- Job: a tie inside a robot's neck. It holds the head down, so that the neck tube is clamped between head and frame.
- Datum: top face of the frame's bridge plate, at the tube's centre; y rearward.
- Bridge plate: M4 threads at (±38, 0). The tube bears on it up to 36 ahead and behind.
- Head: a level foot with 4.5 mm holes at (±13, ±13). Its underside is 38.2 above the datum, and its screws are driven from above, with no access below.
- Room: inside the tube's 108.3 bore. Leads come down from y 42 on.
- Load: a 40 N push on the head, 192 above the datum.
- Dry. Quantity: 150 a year.

The foot needs a level seat a little below its underside at 38.2, with threads that nobody can hold from below. A hat section gives the seat, and self-clinching M4 nuts give the threads. These nuts want sheet of at least 2.3 mm, so I take 2.66 mild steel, laser cut, bent four times and zinc plated.

The push makes 40 × 192 = 7.7 N m. From the front it tips the tube about its bearing edge, 36 from the centre, so the bracket is pulled with 214 N. Each foot screw takes 107 N, 25 to the side of the seat's nut holes. There that gives at most 2.7 N m on 33 of metal, or 68 MPa.

The feet reach 46 to each side. With a width of 44 their corners lie 51 from the centre, inside the bore's 54, and the leads pass 20 behind. The inside span is 48, so the screws in the feet stay clear of the bends and the clinch nuts have room beneath the seat.

A seat at 38.2, level with the foot's underside, leaves the screws no gap to close, and a hat that is bent 0.3 too high then carries the head and leaves the tube loose. So the seat is 0.5 lower, at 37.7. Even such a hat leaves a gap of 0.2, and the screws draw the head onto the tube.

The model, in build123d:

```python
"""Neck bracket."""

import math
from build123d import *

DOWN = (Align.CENTER, Align.CENTER, Align.MAX)
CUT = Mode.SUBTRACT
SIDES = (-1, 1)


def four(x, y):
    return [(a * x, b * y) for b in SIDES for a in SIDES]


def tan(angle):
    return math.tan(math.radians(angle))


PLATE = 4.76
THICK_SHEET = 2.66
CLEAR = {3: 3.4, 4: 4.5, 5: 5.5, 6: 6.6, 8: 9}
RIVET_FLANGE = 1
CLINCH_HOLE = 5.4
ARCH_TOP = 1076
TUBE = 19.05
TUBE_HIGH = ARCH_TOP + RIVET_FLANGE + TUBE / 2
BRIDGE_Z = TUBE_HIGH + TUBE / 2 + RIVET_FLANGE
BRIDGE_TOP = BRIDGE_Z + PLATE
PAD_Z = 1140  # underside of the head's foot
SEAT_Z = PAD_Z - 0.5  # the screws close this gap, and so draw the head onto the neck tube
NECK_SCREWS = four(13, 13)
NECK_FOOT_X = 38
BRIDGE_TAPS = {4: [(s * NECK_FOOT_X, 0) for s in SIDES]}


def bores(plane, points, diameter, depth, above=0):
    """Holes that go down into the part from a plane."""
    with Locations(*(plane.location * Pos(x, y, above) for x, y in points)):
        Cylinder(diameter / 2, depth + above, align=DOWN, mode=CUT)


def rounded_path(corners, radii):
    """Lines through the corners, joined by arcs of those radii."""
    points = [Vector(*c) for c in corners]
    edges, start = [], points[0]
    for before, corner, after, radius in zip(points, points[1:], points[2:], radii):
        arrive, leave = (corner - before).normalized(), (after - corner).normalized()
        reach = radius * tan(arrive.get_angle(leave) / 2)
        edges.append(Edge.make_line(start, corner - arrive * reach))
        start = corner + leave * reach
        if radius:
            edges.append(Edge.make_tangent_arc(corner - arrive * reach, arrive, start))
    return [*edges, Edge.make_line(start, points[-1])]


def strip_section(path, thickness):
    """The section of a bent sheet about its middle line."""
    def beside(edge, side):
        a, b, c = (edge @ t + (edge % t).cross(Vector(0, 0, side * thickness / 2)) for t in (0, 0.5, 1))
        return Edge.make_line(a, c) if edge.geom_type == GeomType.LINE else Edge.make_three_point_arc(a, b, c)
    left, right = ([beside(e, side) for e in path] for side in SIDES)
    return Face(Wire([*left, Edge.make_line(left[-1] @ 1, right[-1] @ 1), *right, Edge.make_line(right[0] @ 0, left[0] @ 0)]))


def hat_path(span, height, length, t):
    """A hat section that stands on z = 0; span and height are inside sizes, the bend radius is one thickness."""
    x, top = (span + t) / 2, height + t / 2
    return rounded_path([(-length / 2, t / 2), (-x, t / 2), (-x, top), (x, top), (x, t / 2), (length / 2, t / 2)], [1.5 * t] * 4)


def folded(path, thickness, width, plane=Plane.XZ):
    with BuildSketch(plane) as section:
        add(strip_section(path, thickness))
    extrude(section.sketch, width / 2, both=True)


def neck_bracket_path():
    return hat_path(48, SEAT_Z - BRIDGE_TOP - THICK_SHEET, 2 * NECK_FOOT_X + 16, THICK_SHEET)


with BuildPart() as part:
    folded(neck_bracket_path(), THICK_SHEET, 44)
    bores(Plane.XY.offset(THICK_SHEET), BRIDGE_TAPS[4], CLEAR[4], THICK_SHEET)
    bores(Plane.XY.offset(SEAT_Z - BRIDGE_TOP), NECK_SCREWS, CLINCH_HOLE, THICK_SHEET)

result = part.part
```
